Until the cables are connected, both receptacles on a new motor need a cover that keeps dirt off the contacts and the thread in store and transport. With zero at the receptacle's rim, the outside is a 1 3/8-18 thread, 34.9 mm over its crests, with a 0.8 mm chamfer at the rim; the thread runs down 16 mm and a wider collar follows at about 18 mm. The cover has to go on and come off by hand without turning, stay on when the box is shaken, and be easy to spot so that nobody leaves it on. We fit 8,000 a year.

A push-on cover must stretch over the thread, so it is moulded in soft LDPE, coloured red to be seen.

The skirt's bore is 34.6 mm at the closed end, 0.3 mm under the thread, and widens by 0.7° toward its mouth. It starts freely over the rim and tightens steadily as it is pushed on. By estimate it comes off with about 25 N, to be tried on real threads. The taper is also the draft that lets the core out of the mould.

The skirt reaches 13.7 mm down, which covers most of the thread and ends well above the collar. Above a short lead-in at the mouth its wall is 1.0 to 1.4 mm, and the top is 1.3 mm, thin enough to stretch and even enough to cool without sinks. The top runs out to a 40.5 mm rim that stands about 1.5 mm proud of the skirt, so fingers can pull it straight off. The mould parts under this rim.

CAD program (CadQuery, mm):

```python
"""Cap. z = 0 lies on the receptacle's rim."""

import math
import cadquery as cq

BARREL_D = 34.9
CAP_RIM_D, CAP_D, CAP_H, CAP_T = 40.5, 37, 15, 1.3
CAP_GRIP = 0.3  # the skirt is stretched over the thread, less toward its mouth, and pulls off with 25 N


def slope(degrees):
    return math.tan(math.radians(degrees))


skirt, bore = CAP_H - CAP_T, (BARREL_D - CAP_GRIP) / 2
cap = (
    cq.Workplane("XZ")
    .polyline([(0, 0), (0, CAP_T), (CAP_RIM_D / 2, CAP_T), (CAP_RIM_D / 2, 0), (CAP_D / 2 + skirt * slope(0.8), 0), (CAP_D / 2, -skirt),
               (bore + skirt * slope(0.7) + 0.3, -skirt), (bore + (skirt - 1) * slope(0.7), 1 - skirt), (bore, 0)])
    .close()
    .revolve(360, (0, 0, 0), (0, 1, 0))
)

# the rim's top edge, then the skirt's roots inside and outside
cap = cap.faces(">Z").edges("%CIRCLE").fillet(0.6)
cap = (
    cap.edges("%CIRCLE")
    .filter(lambda e: abs(e.Center().z) < 0.01 and e.radius() < CAP_RIM_D / 2 - 0.1)
    .fillet(0.4)
)

result = cap
```
